- Hangs a spray gun's clamp under a bracket on a robot's wrist, and leads the gun's tubes down.
- Datum: the bracket's underside; depths run downward.
- Bracket: 10 mm thick, four holes for M5 × 20 screws on a 42 mm circle, at 45° to straight ahead, and a 20 mm hole in the middle.
- Clamp: two halves with a 28 mm bore, from 28 to 70 mm down, so the gun's heading can be trimmed by a few degrees before it is tightened. Its screws pass at 37 and 63 mm down. An arm closes the bore at 70 mm.
- Three tubes, 6, 6 and 4 mm, come down the middle and leave forward through a gap in the clamp, 16 mm high, centred 50 mm down.
- Load up to 6 kg, 97 mm ahead of the post's axis.
- Overspray; wiped with water.
- One per arm, 200 a year.

The clamp has to turn on it, so the post is round and turned, from 6061 bar. The head is 57 mm across, which leaves 5 mm outside the four M5 threads. It is 28 mm thick, and its lower face is the stop that sets the clamp's height.

The shank is 28 mm and ends 68 mm down, 2 mm short of the arm. An 18 mm bore runs right through for the three tubes. The load bends the shank by 6 × 9.81 × 0.097 = 5.7 N m. Just under the head the section modulus is 1,787 mm³, so the stress there is 3.2 MPa.

The tubes leave through a 16 mm hole drilled in one side, 50 mm down, where the clamp has its gap and no screws. Both ends of the bore are chamfered 1 mm, so the tubes do not chafe where they enter. They bend out over the edges of the side hole and could chafe through on sharp ones, so these edges are rounded to 0.5 mm, inside and out. The tubes then run through the clamp's gap, so the clamp's designer is asked to round its edges to 0.5 mm as well. The post is anodised.

The part in FreeCAD (millimetres):

```python
"""Tool post. Its axis is z, and +x looks forward; the bracket's underside is at z = -56."""

import math

import FreeCAD as App
import Part
from FreeCAD import Vector

LEAD_IN = 0.5
DRILL_POINT = 140
PITCH = {5: 0.8}
TAP_DRILL = {5: 4.2}


def ring(count, pcd, first=0):
    angles = [math.radians(first + k * 360 / count) for k in range(count)]
    return [(pcd / 2 * math.cos(a), pcd / 2 * math.sin(a)) for a in angles]


def chamfered(profile):
    """The corners of a lathe profile of (r, z) or (r, z, chamfer)."""
    out = []
    for before, corner, after in zip([profile[-1], *profile], profile, [*profile[1:], profile[0]]):
        for other in (before, after) if corner[2:] else ():
            share = corner[2] / math.dist(corner[:2], other[:2])
            out.append(tuple(a + (b - a) * share for a, b in zip(corner[:2], other[:2])))
        if not corner[2:]:
            out.append(corner)
    return out


def half_section(profile):
    points = [Vector(r, 0, z) for r, z in chamfered(profile)]
    return Part.Face(Part.makePolygon([*points, points[0]]))


def blind_tap(size, depth):
    r, cone = size / 2, 1 / math.tan(math.radians(DRILL_POINT / 2))
    core, floor = TAP_DRILL[size] / 2, -depth - 2 * PITCH[size]
    wall = [(r, 0), (r, -depth), (core, -depth), (core, floor), (0, floor - core * cone)]
    return half_section([(0, 0), *wall]).revolve(Vector(0, 0, 0), Vector(0, 0, 1), 360)


TOOL_PLATE = 10
BLOCK_FOOT = -56
POST_D, POST_SHANK, POST_BORE, CLAMP_TOP, POST_END = 57, 28, 18, -84, -124
TUBE_LEVEL, TUBE_WINDOW = -106, 16  # the tubes leave the post between the clamp's two rows of screws
TUBE_ROUND = 0.5  # on the window's edges, inside and out, so that the tubes do not chafe
SCREW_SIZE, SCREW_LENGTH = 5, 20
POST = [
    (POST_BORE / 2, POST_END, 1),
    (POST_SHANK / 2, POST_END, LEAD_IN),
    (POST_SHANK / 2, CLAMP_TOP),
    (POST_D / 2, CLAMP_TOP, LEAD_IN),
    (POST_D / 2, BLOCK_FOOT, LEAD_IN),
    (POST_BORE / 2, BLOCK_FOOT, 1),
]

section = half_section(POST).rotated(Vector(0, 0, 0), Vector(0, 0, 1), 180)
post = section.revolve(Vector(0, 0, 0), Vector(0, 0, 1), 360)  # its seam lies at the back, clear of the tubes' window

thread_depth = math.ceil(SCREW_LENGTH - TOOL_PLATE + 1.5 * PITCH[SCREW_SIZE])
tap = blind_tap(SCREW_SIZE, thread_depth)
holes = [tap.translated(Vector(x, y, BLOCK_FOOT)) for x, y in ring(4, 42, 45)]

# from the post's axis out through the front wall
window = Part.makeCylinder(TUBE_WINDOW / 2, POST_D / 2)
window.Placement = App.Placement(Vector(0, 0, TUBE_LEVEL), App.Rotation(Vector(1, 1, 1), 120))

post = post.cut([*holes, window])

# the window's edges: all others are lines and circles
window_edges = [e for e in post.Edges if isinstance(e.Curve, Part.BSplineCurve)]
result = post.makeFillet(TUBE_ROUND, window_edges)
Part.show(result)
```
